A pedal rod opens the main clutch of a tracked carrier through this lever, which turns a 24 mm shaft by about 4 degrees against 184 N m. The rod ends in a 10 mm pin and should need no more than 650 N. When the pedal is up, the lever must rest on the head of an adjusting screw, which stands 55 mm from the shaft's axis on the side away from the rod and 9 mm below a line through that axis, below being toward the gearbox. Above the lever turns the clutch's pulley: its flat back is parallel to that line, 20 mm above it, and covers the arm as far as 176 mm from the shaft. As the linings wear by 3 mm, the screw is turned in, and the lever comes to rest up to 2.6 degrees nearer the pulley. The lever works in the open, within reach of hands, on 200 machines a year.

The rod's limit sets the length: 184 / 650 gives at least 283 mm. I make it 315, so the rod needs 584 N and moves about 20 mm.

All the forces lie in one plane, so a flat plate will do: 12 mm S355, cut by laser, with the 24 mm hole drilled for the shaft and the lever welded to it. The eye's 10 mm hole is drilled too, since a laser would leave so narrow a hole in 12 mm plate too rough and tapered for a pin that turns in it. The arm narrows from 36 mm at the shaft to 28 at the eye, as the bending does. At the edge of the hub 584 N × 297 mm = 173 N m acts on a section of 12 × 36 mm, which gives 67 MPa.

A tail 18 mm wide runs out the other way past the screw. Its edge lies 9 mm from the centre line, where the screw's head meets it. The arm is set 3 degrees off the tail's line, down toward the gearbox. With worn linings a straight arm would rise into the pulley; this one stays below the top of its hub, which clears the pulley by 2 mm. So the lever must not be welded on the other way up, nor its hub made wider.

The outer edges are chamfered by 0.5 mm for the hands that meet them.

The model, in FreeCAD:

```python
"""Clutch lever. The origin is on the shaft's axis, at one face of the plate. +Y is what the brief calls below: the screw meets the tail on that side, and the arm leans that way."""

import math
import FreeCAD as App
import Part
from FreeCAD import Vector


def polar(radius, angle, centre=Vector(0, 0, 0)):
    return centre + Vector(radius * math.cos(math.radians(angle)), radius * math.sin(math.radians(angle)), 0)


EDGE_BREAK = 0.5
FORK_SHAFT_D = 24
ARM_T = 12
ARM_HUB_R = 18
ARM_TIP_R = 14
ARM_HOLE = 10
CLUTCH_ARM_L = 315
CLUTCH_CRANK, CLUTCH_TAIL_L, CLUTCH_TAIL_R = 3, 55, 9  # the lever's tail rests on a screw, which is turned in to keep the free play as the linings wear by 3 mm


def plate(outline, thickness, holes=()):
    """A flat piece with round holes (x, y, diameter)."""
    piece = Part.Face(outline).extrude(Vector(0, 0, thickness))
    for x, y, d in holes:
        piece = piece.cut(Part.makeCylinder(d / 2, thickness, Vector(x, y, 0)))
    return piece


def clutch_arm():
    eye = polar(CLUTCH_ARM_L, CLUTCH_CRANK)
    heel = Vector(-CLUTCH_TAIL_L - 4, 0, 0)

    # directions from the hub to where the arm's sides touch it and the tail's sides run into it
    normal = math.degrees(math.acos((ARM_HUB_R - ARM_TIP_R) / CLUTCH_ARM_L))
    arm_right, arm_left = CLUTCH_CRANK - normal, CLUTCH_CRANK + normal
    spread = math.degrees(math.asin(CLUTCH_TAIL_R / ARM_HUB_R))
    tail_left, tail_right = 180 - spread, 180 + spread

    hub_1 = polar(ARM_HUB_R, arm_right)
    hub_2 = polar(ARM_HUB_R, arm_left)
    hub_3 = polar(ARM_HUB_R, tail_left)
    hub_4 = polar(ARM_HUB_R, tail_right)
    tip_1 = polar(ARM_TIP_R, arm_right, eye)
    tip_2 = polar(ARM_TIP_R, arm_left, eye)
    heel_1 = polar(CLUTCH_TAIL_R, 90, heel)
    heel_2 = polar(CLUTCH_TAIL_R, 270, heel)

    outline = Part.Wire([
        Part.LineSegment(hub_1, tip_1).toShape(),
        Part.Arc(tip_1, polar(ARM_TIP_R, CLUTCH_CRANK, eye), tip_2).toShape(),
        Part.LineSegment(tip_2, hub_2).toShape(),
        Part.Arc(hub_2, polar(ARM_HUB_R, (arm_left + tail_left) / 2), hub_3).toShape(),
        Part.LineSegment(hub_3, heel_1).toShape(),
        Part.Arc(heel_1, polar(CLUTCH_TAIL_R, 180, heel), heel_2).toShape(),
        Part.LineSegment(heel_2, hub_4).toShape(),
        Part.Arc(hub_4, polar(ARM_HUB_R, (tail_right + arm_right + 360) / 2), hub_1).toShape(),
    ])
    return plate(outline, ARM_T, [(0, 0, FORK_SHAFT_D), (eye.x, eye.y, ARM_HOLE)])


lever = clutch_arm()
flats = [face for face in lever.Faces if face.BoundBox.ZLength < 0.01]
lever = lever.makeChamfer(EDGE_BREAK, [edge for face in flats for edge in face.OuterWire.Edges])

result = lever
Part.show(result)
```
